- One half of the gearbox case for a classroom robot's wheel drive. Pupils must see the gears. Two a year.
- Datum: the output axis where it crosses the seam. X points to the wheel axle, Y up, Z along the output; this half lies at negative Z.
- Output rod: 6.35 mm, right through.
- Motor: 20.1 mm across, 15.1 mm over its flats, 25 mm long, axis at X 5.8, front face at Y 27.5, shaft down, with a 6.1 mm boss round the shaft.
- Motor leads: out through the top wall, over the motor's axis, in a rubber grommet with a 4.4 mm neck.
- Gear pins, 2 mm across and 20 mm long, half in each case half: (−6.3, 10.9) and (−3.8, 20.8). The gear on the first is 15.2 mm across.
- Second output, down along Y: 6 mm neck between Y −21 and −23.5; 10 mm collar leaving at the foot.
- Reaction: 0.09 N m, taken by a 6.35 mm rod at (28.2, 28.2).
- Room: Y −65 to 71, Z to −21.

The gears must show, and two cases pay for no mould, so I print this half in clear resin. It is printed open side up, which keeps support marks off the seam and the seats. They fall on the outside, where they and the resin's dull skin would blur the gears, so that face is sanded smooth and lacquered clear.

The shell is 12.5 mm deep with 1.5 mm walls and runs from Y −33 to 60. Its back swells out to X −17 beside the gears. The 15.2 mm gear turns just across the seam, in the other half, and reaches X −13.9. The 13 mm depth used lower down would foul it there, and this half has to match at the seam.

Ribs cradle the motor by its round sides and flats and stop it at both ends. The pins sit in bosses, in holes reamed to 2 mm, because printed holes would not hold the gear centres closely enough. A cross wall carries the second output's neck.

The reaction rod is 40 mm from the output, so its lug sees 0.09/0.04 = 2.3 N. The lug is 6.2 mm thick and bored 6.65 mm; a matching one lies below. Three 7 mm bosses with 1.8 mm pilot holes take 2.2 mm tapping screws.

The model, in CadQuery:

```python
"""Motor housing."""

import math
import cadquery as cq

GRID = 37.5
NECK_AT = 3.1
THICK = 6.2
BORE = 6.65  # running fit on a rod
HUB_D = 9.0
END_WALL = 10.1  # in the robot's frame of rods: from a joint's centre to a rod's end
WEB = 1.2
CROSS = END_WALL + NECK_AT  # from a joint's centre to a rod that is clipped crosswise to it
SLANT = CROSS / math.sqrt(2)  # the same, along X and along Y, for a rod that is clipped on at 45 degrees
CASE_W, CASE_WALL, CASE_RIB = 25.0, 1.5, 1.5
CASE_BACK_R, CASE_FRONT_R, CASE_END_R, CASE_BLEND = 11.0, 4.5, 4.0, 13.0  # the round back, the edges of the front and of both ends, and the swell over the gears
CASE_TOP, CASE_FOOT, CASE_FRONT = 60.0, -33.0, 16.0
CASE_OUTLINE = [(CASE_FRONT, CASE_FOOT), (CASE_FRONT, CASE_TOP), (-12, CASE_TOP), (-12, 33), (-17, 25), (-17, -4), (-13, -12), (-13, CASE_FOOT)]
LUG_AT = GRID - SLANT
LUG_UNDER = CASE_W / 2 - THICK
CASE_SCREWS = [(-6.2, 48), (11.5, 9), (11.5, -19)]
SCREW_BOSS_D = 7.0
SCREW_PILOT = 1.8
PILOT_DEEP = 8.5
FINE = 0.6  # module of the enclosed gears
OUTPUT_TEETH, IDLER_TEETH, WORM_WHEEL_TEETH = 30, (24, 12), (20, 10)
CLUSTER_FOOT, CLUSTER_HUB_D, END_PLAY = -2.2, 4.6, 0.2
PIN_D, PIN_LENGTH = 2.0, 20.0  # ISO 2338
PIN_DEEP = PIN_LENGTH / 2 + END_PLAY
PIN_BOSS_TIP = CLUSTER_FOOT - END_PLAY
WORM_D = 7.2
IDLER_BEARING, WORM_WHEEL_BEARING = 120, 76  # directions from the output to the idler, and on to the worm wheel
MOTOR_Y = 27.5
MOTOR_D = 20.1
MOTOR_FLATS = 15.1
MOTOR_BODY = 25.0
MOTOR_BOSS_D = 6.1
END_GEAR_FOOT = -21.0
COLLAR_TOP = -23.5
END_NECK_D = 6.0
COLLAR_D = 10.0
RUNNING_PLAY = 0.3
RELIEF_NECK = 4.4


def heading(angle):
    return cq.Vector(math.cos(math.radians(angle)), math.sin(math.radians(angle)), 0)


IDLER_AT = heading(IDLER_BEARING) * (FINE * (OUTPUT_TEETH + IDLER_TEETH[1]) / 2)
WORM_WHEEL_AT = IDLER_AT + heading(WORM_WHEEL_BEARING) * (FINE * (IDLER_TEETH[0] + WORM_WHEEL_TEETH[1]) / 2)
PINS = [(IDLER_AT.x, IDLER_AT.y), (WORM_WHEEL_AT.x, WORM_WHEEL_AT.y)]
MOTOR_X = WORM_WHEEL_AT.x + (FINE * WORM_WHEEL_TEETH[0] + WORM_D) / 2


def case_block(inset=0.0):
    """Half the housing as a solid, or with an inset the room in it."""
    outline = cq.Wire.makePolygon([cq.Vector(x, y, 0) for x, y in CASE_OUTLINE], close=True)
    outline = outline.fillet2D(CASE_BLEND, [v for v in outline.Vertices() if CASE_FOOT + 1 < v.Y < CASE_TOP - 1])
    if inset:
        outline = outline.offset2D(-inset)[0]
    return (
        cq.Workplane(obj=outline)
        .toPending()
        .extrude(-(CASE_W / 2 - inset))
        .faces("<Z").edges("not (<Y or >Y or >X)").fillet(CASE_BACK_R - inset)
        .faces("<Z").edges(">X").fillet(CASE_FRONT_R - inset)
        .faces("|Y").edges("not >Z").fillet(CASE_END_R - inset)
    )


def case_lugs():
    centres = [(LUG_AT, -LUG_AT), (LUG_AT, LUG_AT)]
    arm = LUG_AT - CASE_FRONT + CASE_FRONT_R - 1
    window = LUG_AT - CASE_FRONT - HUB_D / 2 - WEB
    return (
        cq.Workplane("XY", origin=(0, 0, -LUG_UNDER))
        .pushPoints(centres)
        .circle(HUB_D / 2)
        .extrude(-THICK)
        .pushPoints([(x - arm / 2, y) for x, y in centres])
        .rect(arm, HUB_D)
        .extrude(-THICK)
        .pushPoints([(x - HUB_D / 2 - window / 2, y) for x, y in centres])
        .rect(window, HUB_D - 2 * CASE_WALL)
        .cutBlind(-THICK)
        .pushPoints(centres)
        .hole(BORE)
    )


def case_ribs():
    depth = -CASE_W / 2
    cradle = ((-4.7, -CASE_RIB / 2), (-9.5, 4), (-9.5, 14))  # the motor's cradle
    return (
        cq.Workplane("XY")
        .pushPoints([(MOTOR_X + x + CASE_W / 2, MOTOR_Y + y) for x, y in cradle])
        .rect(CASE_W, CASE_RIB)
        .extrude(depth)
        .pushPoints([(MOTOR_X + end * 6.8, MOTOR_Y + MOTOR_BODY + CASE_RIB / 2) for end in (-1, 1)])
        .rect(7, CASE_RIB)
        .extrude(depth)
        # the wall in which the second output's neck runs
        .pushPoints([(0, (END_GEAR_FOOT + COLLAR_TOP) / 2)])
        .rect(2 * CASE_FRONT, END_GEAR_FOOT - COLLAR_TOP - END_PLAY)
        .extrude(depth)
        .pushPoints(CASE_SCREWS)
        .circle(SCREW_BOSS_D / 2)
        .extrude(depth)
    )


pin_bosses = (
    cq.Workplane("XY", origin=(0, 0, PIN_BOSS_TIP))
    .pushPoints(PINS)
    .circle(CLUSTER_HUB_D / 2)
    .extrude(-CASE_W / 2 - PIN_BOSS_TIP)
)
hollow = case_block(CASE_WALL).cut(case_ribs()).cut(pin_bosses)

motor = (
    cq.Workplane("ZX", origin=(MOTOR_X, MOTOR_Y, 0))
    .circle(MOTOR_D / 2 + 0.05)
    .extrude(MOTOR_BODY - 1)
    .intersect(
        cq.Workplane("ZX", origin=(MOTOR_X, MOTOR_Y, 0))
        .rect(MOTOR_D + 1, MOTOR_FLATS + 0.1)
        .extrude(MOTOR_BODY - 1)
    )
)

# The seam lies on XY.
housing = case_block().union(case_lugs()).cut(hollow).cut(motor)
for x, y, d in (
    (MOTOR_X, MOTOR_Y, MOTOR_BOSS_D + 0.1),
    (MOTOR_X, CASE_TOP, RELIEF_NECK),
    (0, COLLAR_TOP, END_NECK_D + RUNNING_PLAY),
    (0, CASE_FOOT, COLLAR_D + RUNNING_PLAY),
):
    housing = housing.cut(cq.Workplane("ZX", origin=(x, y, 0)).circle(d / 2).extrude(2 * CASE_WALL, both=True))

result = (
    cq.Workplane(obj=housing.val())
    .pushPoints([(0, 0)])
    .hole(BORE + 0.2)
    .pushPoints(CASE_SCREWS)
    .hole(SCREW_PILOT, PILOT_DEEP)
    .pushPoints(PINS)
    .hole(PIN_D, PIN_DEEP)
)
```
